The lever of a disk tray turns on this pin, which stands upright through the tray's plastic head. Heights are from the head's middle.

The head's roof spans 10.6 to 12.65 up; its floor spans 10.6 to 13.05 down. The lever's hub fills the space between, is 7 mm across and bears near its two ends. Holes in head and lever will be made to suit the pin.

When the tray is blocked, the lever loads the pin with up to 250 N sideways, shared by both ends. Nothing may stand proud above or below, because the tray slides in a close bay. The pin goes in from below, in one stroke, and must stay in for life without a second part. Only its top end is seen, on a black front. We use 200,000 a year.

Each end carries about 125 N. A 3 mm steel pin has 4.5 mm² of section at its hollow upper end, so the shear is only 28 MPa, and the 7 mm hub keeps at least 1.5 mm of wall. Cold heading makes this shape quickly and without chips, so I use C10C steel and blacken it.

The pin is 25.6 mm long. Its lower end is stepped up to 3.4 mm, so the slim part passes freely through the lower hole and presses only over the last millimetres of the stroke. The step reaches past the hub's lower end, which turns on it.

A 4.8 mm head, 0.9 mm thick, ends the stroke in a counterbore and lies 0.1 mm inside the floor's outer face. The top is flush with the roof at 12.65 mm. It has a small chamfer to find the holes, and a hollow 1.8 mm wide and 2.5 mm deep.

On a smooth step, only a press fit of 0.05 mm would keep the pin from dropping out. Plastic slackens under steady strain, so that can't be trusted for life. The step therefore has a crossed knurl, rolled on over the 1.4 mm next to the head and 3.55 mm across its ridges, for a 3.35 mm hole in the floor. The ridges bite 0.1 mm into the plastic, which closes in behind them and so holds the pin by shape as well as by strain. The knurl ends 10.65 mm down, short of the hub.

The model, in FreeCAD:

```python
"""Pivot pin."""

import FreeCAD as App
import Part
from FreeCAD import Vector

HEIGHT = 26.1
TOP = HEIGHT / 2
RECESS_DEPTH = 0.3
FIELD = TOP - 0.1  # the head's top face; the pin's end lies RECESS_DEPTH under it
PIN_D, PIN_CHAMFER, PIN_HOLLOW, PIN_END = 3, 0.25, (1.8, 2.5), FIELD - RECESS_DEPTH
PIN_STEP_D = 3.4
PIN_STEP_Z = (-7, -6.4)
PIN_HEAD = (4.8, 0.9)
PIN_SHOULDER = 1 - TOP
PIN_KNURL, PIN_KNURL_D = 1.4, 3.55  # crossed knurl on the step, next to the head; it bites into the floor's hole
KNURL_COUNT, KNURL_DEPTH = 24, (0.16, 0.14)  # grooves along the pin; depth of these and of the two round it

AXIS = Vector(0, 0, 1)


def pin_profile():
    """Radius and height round the pivot pin, from the head to the hollow end."""
    r, step_r, head_r, hollow_r = PIN_D / 2, PIN_STEP_D / 2, PIN_HEAD[0] / 2, PIN_HOLLOW[0] / 2
    bottom, floor = PIN_SHOULDER - PIN_HEAD[1], PIN_END - PIN_HOLLOW[1]
    knurl_r, knurl_end, deep = PIN_KNURL_D / 2, PIN_SHOULDER + PIN_KNURL, KNURL_DEPTH[1]
    rings = [(knurl_r - fall, PIN_SHOULDER + k * PIN_KNURL / 3 + up) for k in (1, 2) for up, fall in ((-deep, 0), (0, deep), (deep, 0))]
    knurl = [(knurl_r, PIN_SHOULDER), *rings, (knurl_r, knurl_end - (knurl_r - step_r)), (step_r, knurl_end)]
    return [(0, bottom), (head_r - PIN_CHAMFER, bottom), (head_r, bottom + PIN_CHAMFER), (head_r, PIN_SHOULDER), *knurl, (step_r, PIN_STEP_Z[0]),
            (r, PIN_STEP_Z[1]), (r, PIN_END - PIN_CHAMFER), (r - PIN_CHAMFER, PIN_END), (hollow_r, PIN_END), (hollow_r, floor), (0, floor - PIN_CHAMFER)]


points = [Vector(r, 0, z) for r, z in pin_profile()]
profile = Part.Face(Part.makePolygon(points + points[:1]))
# Start the turn at the first groove, so that the seam doesn't split the knurl's teeth
profile = profile.rotated(Vector(), AXIS, 180 / KNURL_COUNT)
pin = profile.revolve(Vector(), AXIS, 360)

# The knurl's grooves along the pin; those round it are in the profile
knurl_r, deep = PIN_KNURL_D / 2, KNURL_DEPTH[0]
corners = [Vector(knurl_r + x, y, PIN_SHOULDER) for x, y in ((deep, 0), (0, deep), (-deep, 0), (0, -deep))]
groove = Part.Face(Part.makePolygon(corners + corners[:1])).extrude(AXIS * PIN_KNURL)
grooves = [groove.rotated(Vector(), AXIS, (180 + 360 * i) / KNURL_COUNT) for i in range(KNURL_COUNT)]
pin = pin.cut(grooves).removeSplitter()

result = pin
Part.show(result)
```
